A small camera is mounted inside the closed end of a spun aluminium can, whose wall is only 1.5 mm thick. Four M4 screws come from outside, at (±16, ±16) mm from the can's axis. The end wall must not flex under them, or the camera loses its aim. The wall also has a 12 mm hole in its middle, which must be covered against the rain. Design a backing for its outer face.

It should protect the can as well. When the can is taken out of its stand and laid on its side, its thin tube, up to 171 mm across, must not touch the table. At the other end a rim of 197 mm already keeps it off. In use the can tilts between two arms that are 208 mm apart, and must pass them. The tilt axis runs along y, and on it two bosses on the can reach out to the arms, 104 mm from the can's axis.

The camera weighs 160 g. It stands outdoors in sun and showers. 5 a year.

One flat plate backs the wall and acts as a bumper. It is 186 mm square. Lying on a flat side, its edge is 93 mm from the axis and the tube reaches 85.5 mm, so the tube stays clear of the table. On the two sides that face the arms the can lies on a boss instead, at 104 mm, and the tube is clear as well. Between the arms it keeps 11 mm on each side. A square also stops the can from rolling away. The corners are rounded to 30 mm, so they do not dig in.

The material is 3 mm 5052-H32. It is twice as thick as the can's wall, so it is eight times as stiff in bending, and it spreads the pressure of the four screws. A 160 g camera asks for no more. Uncut in its middle, the plate covers the wall's 12 mm hole. Metal on metal does not keep rain out, so the plate and the screws' heads are bedded on a film of non-setting sealant.

The laser cuts the outline and the four 4.5 mm holes. Black paint protects the edges from the weather.

CAD program (OpenSCAD, mm):

```openscad
// Can plate.

$fn = 192;

CLEARANCE_M4 = 4.5;
CAN_PLATE = [186, 3];
CORNER_R = 30;
CAMERA_SCREWS = [for (x = [-16, 16], y = [-16, 16]) [x, y]];

// Round holes in the sketch that is being drawn.
module circles(places, d) {
    for (place = places)
        translate(place)
            circle(d = d);
}

linear_extrude(height = CAN_PLATE[1])
    difference() {
        offset(r = CORNER_R)
            square(CAN_PLATE[0] - 2 * CORNER_R, center = true);
        circles(CAMERA_SCREWS, CLEARANCE_M4);
    }
```
